Access to the cell of a floor-cleaning robot is from below, through this door. Origin: centre of the opening at floor level, y forward, mm.

- Opening: 22×78, corners 1.5, in a floor 1.6 thick with its underside at z7.
- Rear: one 2.6 screw at y−44.5 into a boss whose face is at z8.6, in a recess 8.4 wide with a round end.
- Front: above the floor, a slot 12.7 wide runs on to y42.9.
- Cell: 18.6 diameter, 67 long, 44 g, lying along y with its centre at y−4.5, z18.6. Ribs of the bay stand beside it, 9.4 from the centre line; their feet, at y−24.5 and y15.5, end at z8.6, on the door's inner face.
- The door keeps the cell up. It also takes the robot's whole weight, 5 N, when someone lifts it with fingers there.
- Must lie flush with the underside, except for the screw's head.
- 200,000 a year, for dry rooms.

A single screw is allowed, so the other end has to hook. A tab 12 mm wide reaches 2.75 mm over the floor's front edge. The door goes in tilted, slides forward and swings shut. At the rear a rounded ear fills the recess and takes the screw.

The plate is 1.6 mm ABS, flush with the floor, with a gap of 0.25 mm all round. Fingers push the door up, which the hook can't stop; the feet of the bay's ribs do. The door's front end reaches 23 mm past them, and a flat plate that thin would bend there by over 4 mm under 5 N. Two ribs, 4.6 mm high and 1.2 thick, turn it into a channel. They stand 8.5 mm from the centre line, where the round cell curves away and leaves room, and they clear the bay's own ribs.

A low rib along the middle, 0.7 mm high, just meets the cell's underside at z 9.3 and keeps it from dropping. Everything draws straight out of a two-part mould, parted on the inner face.

The part in CadQuery (millimetres):

```python
"""Battery door."""

import cadquery as cq

WALL = 1.6
THIN = 1.2
DRAFT = 1
BELLY_Z = 7
DECK_Z = BELLY_Z + WALL
CLEAR_R = 1.45
BAY_Y = 3
BAY_W = 22
BAY_L = 78
CELL_D = 18.6
CELL_L = 67
CELL_Y = -1.5
CELL_Z = 18.6
DOOR_SCREW_Y, DOOR_GAP = BAY_Y - BAY_L / 2 - 5.5, 0.25
DOOR_TAB_W, DOOR_TAB_L, DOOR_RIB_X, DOOR_RIB_H = 12, 3, 8.5, 4.6


def make_battery_door():
    front = BAY_L / 2 - DOOR_GAP
    screw_y = DOOR_SCREW_Y - BAY_Y
    belly = cq.Workplane("XY", origin=(0, 0, BELLY_Z))
    deck = cq.Workplane("XY", origin=(0, 0, DECK_Z))

    plate = belly.rect(BAY_W - 2 * DOOR_GAP, 2 * front).extrude(WALL).edges("|Z").fillet(1.3)
    lug = belly.center(0, screw_y + 3.05).rect(7.9, 14).extrude(WALL).edges("|Z").fillet(3.75)
    tab = (
        cq.Workplane("YZ")
        .polyline([
            (front - 5, DECK_Z),
            (front + DOOR_TAB_L, DECK_Z),
            (front + DOOR_TAB_L, DECK_Z + THIN),
            (front, DECK_Z + WALL),
            (front - 2, DECK_Z + WALL),
        ])
        .close()
        .extrude(DOOR_TAB_W / 2, both=True)
    )
    door = plate.union(lug).union(tab)

    for side in (1, -1):  # two deep ribs beside the cell make a channel of the door
        rib = deck.center(side * DOOR_RIB_X, 0).rect(THIN, 2 * front - 2).extrude(DOOR_RIB_H, taper=DRAFT)
        door = door.union(rib)
    cell_rib = (
        deck.center(0, CELL_Y - BAY_Y)
        .rect(THIN, CELL_L - 10)
        .extrude(CELL_Z - CELL_D / 2 - DECK_Z, taper=DRAFT)
    )
    screw_hole = belly.center(0, screw_y).circle(CLEAR_R).extrude(WALL, taper=DRAFT)
    return door.union(cell_rib).cut(screw_hole)


result = make_battery_door()
```
